Inside a cart's glazed control cabinet, three push buttons need a stand of their own, 30 a year. It has to come out through the door without tools when someone must reach the gear behind it.

Datum is the cart's centre line, the cabinet floor and the outer front face. The floor has M8 threads at 105 and 225 mm to the right, 75 mm back, for wing screws. A post fills the doorway up to 20 mm right of centre. Behind the door, the free depth runs from 45 to 149 mm, and the free height is 375 mm. The window shows everything from 92 to 384 mm right and from 79 to 296 mm up.

The buttons need 22.5 mm holes, have 30 mm bezels and reach 42 mm behind the panel's front. Allow for a careless shove of 200 N on the top one. Cables must pass below.

One sheet with a single bend gives both the upright panel and its feet. It is mild steel, laser cut, folded and painted.

The panel is 200 mm wide, starting 65 mm right of centre, so it comes straight out past the door post. It is 360 mm high, with its face 105 mm back. The feet point forward, where a hand through the door can reach the wing screws. A gap 40 mm wide and 90 mm high splits the lower part into two 80 mm legs and lets cables through.

The buttons stand in a column 190 mm right of centre, at heights of 145, 200 and 255 mm. All three show in the window, and the 55 mm pitch leaves 25 mm between bezels.

A 200 N shove on the top button bends the legs at 51 N m. In 5 mm sheet, two 80 mm legs see 76 MPa, so the stand springs back.

The part in FreeCAD (millimetres):

```python
"""Button console. x runs right from the cart's centre line, y up from the ground and z forward from the panel's face.
The cabinet floor is y = 70, so heights here are 70 more than above the floor. CONSOLE_Y is the face's place along the cart, from its middle."""

import math
import FreeCAD as App
import Part
from FreeCAD import Vector

GROUND_CLEARANCE = 50
BASE_T = 20
FLOOR = GROUND_CLEARANCE + BASE_T
PANEL_HOLE = 22.5
CABINET_T = 5
CONSOLE_Y, CONSOLE_Z, CONSOLE_LEG, CONSOLE_FOOT = -1540, (160, 430), 80, 50
CONSOLES = {"buttons": (65, 265)}  # each lifts out through its door, on wing screws and plug-in leads
CONSOLE_SCREWS = {kind: [(u, CONSOLE_Y - 30) for u in (u0 + CONSOLE_LEG / 2, u1 - CONSOLE_LEG / 2)] for kind, (u0, u1) in CONSOLES.items()}
BUTTONS_AT = [(190, v) for v in (215, 270, 325)]
CLEARANCE = {3: 3.4, 4: 4.5, 5: 5.5, 6: 6.6, 8: 9, 10: 11, 12: 13.5, 16: 17.5, 20: 22}  # ISO 273
X, Y, Z = Vector(1, 0, 0), Vector(0, 1, 0), Vector(0, 0, 1)


def block(xs, ys, zs):
    return Part.makeBox(xs[1] - xs[0], ys[1] - ys[0], zs[1] - zs[0], Vector(xs[0], ys[0], zs[0]))


def folded_section(x, t, r):
    """Sheet of thickness t, with inner bend radius r."""
    top = CONSOLE_Z[1]
    bend_y, bend_z = FLOOR + t + r, r  # centre of the bend

    def line(a, b):
        return Part.LineSegment(Vector(x, *a), Vector(x, *b)).toShape()

    def bend(a, b, radius):
        d = radius * math.sqrt(0.5)
        middle = Vector(x, bend_y - d, bend_z - d)
        return Part.Arc(Vector(x, *a), middle, Vector(x, *b)).toShape()

    return Part.Face(Part.Wire([
        line((FLOOR, CONSOLE_FOOT), (FLOOR, bend_z)),
        bend((FLOOR, bend_z), (bend_y, -t), r + t),
        line((bend_y, -t), (top, -t)),
        line((top, -t), (top, 0)),
        line((top, 0), (bend_y, 0)),
        bend((bend_y, 0), (FLOOR + t, bend_z), r),
        line((FLOOR + t, bend_z), (FLOOR + t, CONSOLE_FOOT)),
        line((FLOOR + t, CONSOLE_FOOT), (FLOOR, CONSOLE_FOOT)),
    ]))


def console(kind):
    """Its face is z = 0; two legs end in feet that point forward."""
    u0, u1 = CONSOLES[kind]
    desk = folded_section(u0, CABINET_T, CABINET_T).extrude(X * (u1 - u0))
    cuts = [block((u0 + CONSOLE_LEG, u1 - CONSOLE_LEG), (FLOOR - 1, CONSOLE_Z[0]), (-CABINET_T - 1, CONSOLE_FOOT + 1))]
    for u, v in BUTTONS_AT:
        cuts.append(Part.makeCylinder(PANEL_HOLE / 2, CABINET_T + 2, Vector(u, v, -CABINET_T - 1), Z))
    for u, y in CONSOLE_SCREWS[kind]:
        cuts.append(Part.makeCylinder(CLEARANCE[8] / 2, CABINET_T + 2, Vector(u, FLOOR - 1, CONSOLE_Y - y), Y))
    return desk.cut(cuts)


def make_button_console():
    return console("buttons")


result = make_button_console()
Part.show(result)
```
